A router's cross carriage joins the upright slide to two level 12 mm rods, 60 mm above and below its feed screw. From the screw's axis: the ball nut has a 28 mm body and a 10 mm flange with six M5 screws on a 38 mm circle; each rod has one 21 x 57 mm bushing with a 6 mm flange and four M4 screws on a 32 mm circle; the slide's back plate lies 46 mm in front, holed for M5 at ±13 mm across and ±54 mm up, with 4 mm dowels at ±12 mm up; a chain bracket behind is holed for M4 at ±8 mm, 31 mm up; a lead clip sits on top; and a fixed beam stands 30 mm behind. It must travel 200 mm between uprights 270 mm apart, the left one bearing a 3 mm flange and the right one a 20 mm coupling that stands out 8 mm, under a 100 N cut in any level direction, acting 223 mm below the axis and 138 mm in front of it; 400 a year.

Travel decides how long the guides may be. From 270 mm go the 3 mm flange, 15 mm for the nut's flange and screw heads, and 51 mm from the nut's seat to the bushings' right-hand ends. That leaves 201 mm, so the guides can grow only to the left, above and below the nut's flange. At the right-hand end the coupling enters the nut's bore by 2 mm, with 4 mm free all round.

One bushing on each rod is too little. A cut along the rods tilts the carriage with 100 N x 223 mm = 22.3 N m and turns it with 100 N x 138 mm = 13.8 N m, together 26.2 N m, or 13.1 N m on each bushing. Makers list about 11 N m for this size, so single bushings would be overloaded by a fifth. The block therefore reaches 15 mm to the left of the nut's seat and is 60 mm wide, with a slot 60 mm high and 15 mm deep across the left face from front to rear, in which the nut's flange and screw heads lie. In place of the brief's flanged bushing, each rod bore takes two plain 21 x 30 mm bushings, one flush with the left face and one standing 6 mm out of the right face. Their middles are 36 mm apart, and each takes 26.2 N m / 36 mm / 2 = 364 N, against about 600 N static in makers' lists. The uprights stay 270 mm apart, and the travel stays 270 - 3 - 15 - 51 = 201 mm.

An M4 x 8 set screw from the rear holds each bushing, tightened lightly and with threadlocker, so that the shell stays round. These screws go in before the beam, which covers the lower two. The two right-hand bushings meet the upright at the end of the travel, where the feed screw can push with about 960 N, or 480 N on each, more than a light set screw holds. I therefore also fix these two with retaining compound, kept away from the balls: over the 24 mm that sit in the 21 mm bore, 480 N is 0.3 N/mm², far below what such compounds hold. I ask the lead engineer to put four plain bushings and four set screws in the parts list, for the two flanged bushings and their eight screws.

The cut's moment is 100 N x 223 mm = 22.3 N m. Over the 108 mm between the front screw rows that is 206 N. With half of the pull itself, 256 N fall on two M5 screws when the cut pulls forward. A cut along the rods loads them more: it acts 92 mm in front of the joint, and 9.2 N m over the 26 mm between the screws across is 354 N on two of them, still little for M5. The two dowel holes are 3.98 mm, a press fit, and fix the slide's place.

I mill the block from 6061-T6, 60 x 68 x 156 mm. All large bores run straight through from the left, where the slot is milled too, so the rod and screw axes are cut in one setting. Two 24 mm windows between the bores and the front face take out 0.14 kg. The rear face lies 22 mm behind the axis, 8 mm clear of the beam, and its upper and lower edges are bevelled 5 mm.

The part in FreeCAD (millimetres):

```python
"""Carriage block. Rides on the X rods; its origin is on the screw's axis, in the ball nut's seat, which is the slot's floor."""

import math
import FreeCAD as App
import Part
from FreeCAD import Vector

LEFT = Vector(-1, 0, 0)
RIGHT = Vector(1, 0, 0)
FRONT = Vector(0, -1, 0)
BACK = Vector(0, 1, 0)
UP = Vector(0, 0, 1)
SIDES = (-1, 1)
PITCH = {3: 0.5, 4: 0.7, 5: 0.8, 6: 1, 8: 1.25, 10: 1.5}
LEAD_IN = 0.5
BALL_NUTS = {"1605": (28, 42, 48, 10, 40, 38, 5), "1204": (22, 35, 42, 8, 30, 32, 4)}  # body, length, flange, its thickness, flats, bolt circle, screws
X_Y = 120
X_Z = 297
X_ROD_Z = 60
BEAM_H = 60
BEAM_Z = 230
CHAIN_H = 15
CHAIN_R = 18
BRACKET_T = 3
BRACKET_Z, BRACKET_SCREWS, BRACKET_TAP = BEAM_Z + BEAM_H / 2 + 2 * CHAIN_R + CHAIN_H, [(s * 8, BRACKET_T, 17) for s in SIDES], 9
Z_Y = 42
Z_PLATE_BACK = 32
BLOCK_W = 60
NUT_SLOT_H, NUT_SLOT_DEPTH = 60, 15  # across the left face, for the ball nut's flange and screw heads
JOINT_X = 22.5  # middle of the slide's and the bracket's holes, from the nut's seat
BLOCK_H = 156
BLOCK_BACK = 22
BLOCK_BEVEL = 5
BLOCK_FRONT = Z_Y + Z_PLATE_BACK - X_Y
BLOCK_SCREWS = [(JOINT_X + a * 13, BLOCK_FRONT, b * 54) for a in SIDES for b in SIDES]
BLOCK_DOWELS = [(JOINT_X, BLOCK_FRONT, b * 12) for b in SIDES]
BLOCK_WINDOWS, BLOCK_WINDOW_D = [(-NUT_SLOT_DEPTH, -26, b * 34) for b in SIDES], 24
BLOCK_CLIP, BLOCK_CLIP_TAP = (34, 12, BLOCK_H / 2), 8
DOWEL_PRESS_D = 3.98
DOWEL_DEPTH = 9
BUSH_D = 21
BUSH_X = (0, 36)  # middles of the two 30 mm bushings on each rod


def ring_of(diameter, angles):
    return [(diameter / 2 * math.cos(math.radians(a)), diameter / 2 * math.sin(math.radians(a))) for a in angles]


def four_on(diameter):
    return ring_of(diameter, (45, 135, 225, 315))


def nut_holes(size):
    """The bolt pattern of a ball nut, along and across its flats."""
    circle = BALL_NUTS[size][5]
    return four_on(circle) + (ring_of(circle, (0, 180)) if size == "1605" else [])


def holes(piece, points, way, d, depth, lead=0):
    """Holes into the face that looks along way, with a 45 degree lead-in."""
    for p in points:
        piece = piece.cut(Part.makeCylinder(d / 2, depth, Vector(*p), way * -1))
        if lead:
            piece = piece.cut(Part.makeCone(d / 2 + lead, d / 2, lead, Vector(*p), way * -1))
    return piece


def tap_drill(size):
    return round(size - PITCH[size] + 0.01, 1)


def drilled_depth(size, thread):
    return thread + 3 * PITCH[size]


def tapped(piece, points, way, size, depth):
    """Blind tapped holes: the drill goes three pitches past the thread."""
    piece = holes(piece, points, way, size, depth)
    return holes(piece, points, way, tap_drill(size), drilled_depth(size, depth))


BLOCK_BUSHES = [(-NUT_SLOT_DEPTH, 0, s * X_ROD_Z) for s in SIDES]
BLOCK_NUT_TAPS = [(0, v, u) for u, v in nut_holes("1605")]
BLOCK_BUSH_SCREWS = [(x, BLOCK_BACK, s * X_ROD_Z) for x in BUSH_X for s in SIDES]  # M4 set screws
BLOCK_BRACKET_TAPS = [(JOINT_X + x, BLOCK_BACK, BRACKET_Z - X_Z + z) for x, _, z in BRACKET_SCREWS]
LONG_TAP = 13


def block_outline():
    corners = [
        (BLOCK_FRONT, -BLOCK_H / 2),
        (BLOCK_BACK - BLOCK_BEVEL, -BLOCK_H / 2),
        (BLOCK_BACK, -BLOCK_H / 2 + BLOCK_BEVEL),
        (BLOCK_BACK, BLOCK_H / 2 - BLOCK_BEVEL),
        (BLOCK_BACK - BLOCK_BEVEL, BLOCK_H / 2),
        (BLOCK_FRONT, BLOCK_H / 2),
    ]
    points = [Vector(-NUT_SLOT_DEPTH, y, z) for y, z in corners]
    return Part.Face(Part.makePolygon(points + points[:1]))


piece = block_outline().extrude(RIGHT * BLOCK_W)
slot_length = 2 * (BLOCK_BACK - BLOCK_FRONT)
piece = piece.cut(Part.makeBox(NUT_SLOT_DEPTH, slot_length, NUT_SLOT_H, Vector(-NUT_SLOT_DEPTH, -slot_length / 2, -NUT_SLOT_H / 2)))  # open at the front and the rear
piece = holes(piece, [(0, 0, 0)], LEFT, BALL_NUTS["1605"][0], BLOCK_W, LEAD_IN)
piece = holes(piece, BLOCK_BUSHES, LEFT, BUSH_D, BLOCK_W, LEAD_IN)
piece = holes(piece, BLOCK_WINDOWS, LEFT, BLOCK_WINDOW_D, BLOCK_W)
piece = tapped(piece, BLOCK_NUT_TAPS, LEFT, 5, LONG_TAP)
piece = holes(piece, BLOCK_BUSH_SCREWS, BACK, 4, BLOCK_BACK)
piece = tapped(piece, BLOCK_SCREWS, FRONT, 5, LONG_TAP)
piece = holes(piece, BLOCK_DOWELS, FRONT, DOWEL_PRESS_D, DOWEL_DEPTH)
piece = tapped(piece, [BLOCK_CLIP], UP, 4, BLOCK_CLIP_TAP)
piece = tapped(piece, BLOCK_BRACKET_TAPS, BACK, 4, BRACKET_TAP)

result = piece
Part.show(result)
```
